Each finger of an electric prosthetic hand turns on a block fixed to the palm's chassis; 160 a year. From the joint axis, x points to the fingertip, y along the axis, z to the back of the hand. The block holds a 3 mm shaft on the axis, a 2 mm key pin at (x, z) = (-2.8, -2.8) and a 2 mm stop pin at (5.2, 3.0). A worm-wheel sector 4.3 mm wide sits in its middle, and the finger's bearings turn outside y = ±4.7. The chassis pocket is 13.3 mm wide, with its floor at z = -8 and its end at x = -29.5, and takes two M2.5 screws at x = -24.5, y = ±4.2. A circuit board lies above z = -4.5 from x = -29 back. A 0.7 mm ribbon runs back from the sector between the screws, under a flat clamp. With the finger bent, its drive fills the space behind the joint up to z = 6.4, back to x = -15.3. The worst push is 100 N toward the back at the finger's middle joint, 49.5 mm ahead of the axis.

The drive swings in under the block, so ears and foot can only be joined over the top. That neck is arched, with its underside at z = 6.9, 0.5 mm above the drive. The ribbon's way splits it into two strips, each 4.4 wide and 3.6 mm thick. The push gives 100 x 62 / 19 mm3 = 326 MPa there, and 340 MPa where the neck bends down into the foot, so I mill it from 7075-T6, which yields near 500.

Two ears, 2.1 mm thick and 4.4 mm apart, take the sector with 0.1 mm to spare. Small bosses round the shaft stop 0.1 mm short of the finger's bearings.

The foot fills the pocket. A 2.5 mm thick heel runs 5 mm behind the screws and 1 mm under the board; prying about it loads each screw with 100 x 79 / (2 x 5) = 790 N, under half its preload of 2 kN. The ribbon's groove is 0.6 mm deep, so the clamp squeezes the ribbon by 0.1 mm.

CAD program (CadQuery, mm):

```python
"""Knuckle base. Neck and foot are as wide as the finger's housing: 100 N at the middle joint gives 340 MPa in the neck, and pries on each screw with 790 N, under half its preload."""

import math
import cadquery as cq

SHAFT_D = 3
EAR_IN = 2.2
EAR_OUT = 4.3
EAR_R = 5.5
BOSS_D = 4.2
BOSS_T = 0.3
PIN_D, SHEAR_PIN_R, SECTOR_AT = 2, 3.9, 225
CUTTER_R = 1.6
FOOT_FRONT, FOOT_BACK, FOOT_SOLE, FOOT_TOP, FOOT_HALF, NECK_UNDER, NECK_TOP, NECK_R = -17.5, -27.5, -8, 4, 6.6, 6.9, 10.5, 5
FOOT_HEEL, FOOT_HEEL_T, FOOT_HEEL_R = -29.5, 2.5, 2  # the heel reaches under the control board
FOOT_SCREW_X = -24.5
FOOT_SCREWS = (-4.2, 4.2)
FOOT_HOLE = 2.7
STRAP_W = 4.8
RIBBON_T = 0.7
RIBBON_WAY = RIBBON_T - 0.1  # shallower than the ribbon, so that the clamp squeezes it
ANCHOR_R = 6
ANCHOR_AT = 30


def polar(r, degrees, centre=(0, 0)):
    return centre[0] + r * math.cos(math.radians(degrees)), centre[1] + r * math.sin(math.radians(degrees))


def heading(a, b):
    return math.degrees(math.atan2(b[1] - a[1], b[0] - a[0]))


def belt(*circles):
    """The outline that runs anticlockwise round circles (u, v, r): r under 0 is a hollow, 0 a corner."""
    normals = [heading(a, b) - 90 + math.degrees(math.asin((a[2] - b[2]) / math.dist(a[:2], b[:2]))) for a, b in zip(circles, circles[1:] + circles[:1])]
    sketch = cq.Workplane("XZ")
    for k, (u, v, r) in enumerate(circles):
        turn = (normals[k] - normals[k - 1]) % 360 - 360 * (r < 0)
        start, middle, end = (polar(r, normals[k - 1] + turn * f, (u, v)) for f in (0, 0.5, 1))
        sketch = sketch.lineTo(*start) if k else sketch.moveTo(*start)
        if r:
            sketch = sketch.threePointArc(middle, end)
    return sketch.close()


heel_top = FOOT_SOLE + FOOT_HEEL_T
body = belt(
    (0, 0, EAR_R),
    (4, 3.8, 3.4),
    (-2, NECK_TOP - 5, 5),
    (FOOT_FRONT + 0.1, NECK_TOP - 3, 3),
    (FOOT_SCREW_X + STRAP_W / 2, FOOT_TOP + CUTTER_R, -CUTTER_R),
    (FOOT_BACK, FOOT_TOP, 0),
    (FOOT_BACK - CUTTER_R, heel_top + CUTTER_R, -CUTTER_R),
    (FOOT_HEEL, heel_top, 0),
    (FOOT_HEEL, FOOT_SOLE, 0),
    (FOOT_FRONT, FOOT_SOLE, 0),
    (FOOT_FRONT + NECK_R, NECK_UNDER - NECK_R, -NECK_R),
    (-EAR_R - NECK_R / 2, NECK_UNDER - NECK_R / 2, -NECK_R / 2),
).extrude(FOOT_HALF, both=True)

rounded_heel = (
    cq.Workplane("XY")
    .box(20 - FOOT_HEEL, 2 * FOOT_HALF, 24)
    .translate(((20 + FOOT_HEEL) / 2, 0, 0))
    .edges("|Z and <X")
    .fillet(FOOT_HEEL_R)
)
body = body.intersect(rounded_heel)

# the ears stand between the housing's cheeks
cheek = (
    cq.Workplane("XZ", origin=(0, -EAR_OUT, 0))
    .polyline([(12, -12), (12, 12), (-4.5, 12), (-4.5, 7.5), (-7, 5), (-7, -12)])
    .close()
    .extrude(FOOT_HALF - EAR_OUT)
    .edges(cq.selectors.NearestToPointSelector((-4.5, -(EAR_OUT + FOOT_HALF) / 2, 7.5)))
    .fillet(1)
)
body = body.cut(cheek).cut(cheek.mirror("XZ"))

boss = cq.Workplane("XZ").circle(BOSS_D / 2).extrude(EAR_OUT + BOSS_T, both=True)
body = body.union(boss)

# The gap between the ears runs on over the foot, as the way for the motor's ribbon.
gap = (
    cq.Workplane("XZ")
    .polyline([(12, -12), (12, 12), (-30, 12), (-30, FOOT_TOP - RIBBON_WAY), (FOOT_FRONT, FOOT_TOP - RIBBON_WAY), (FOOT_FRONT, -12)])
    .close()
    .extrude(EAR_IN, both=True)
)
body = body.cut(gap)

shaft = cq.Workplane("XZ").circle(SHAFT_D / 2).extrude(5, both=True)
pins = (
    cq.Workplane("XZ")
    .pushPoints([polar(SHEAR_PIN_R, SECTOR_AT), polar(ANCHOR_R, ANCHOR_AT)])
    .circle(PIN_D / 2)
    .extrude(5, both=True)
)
screws = (
    cq.Workplane("XY", origin=(0, 0, FOOT_SOLE))
    .pushPoints([(FOOT_SCREW_X, y) for y in FOOT_SCREWS])
    .circle(FOOT_HOLE / 2)
    .extrude(FOOT_TOP - FOOT_SOLE)
)

result = body.cut(shaft).cut(pins).cut(screws)
```
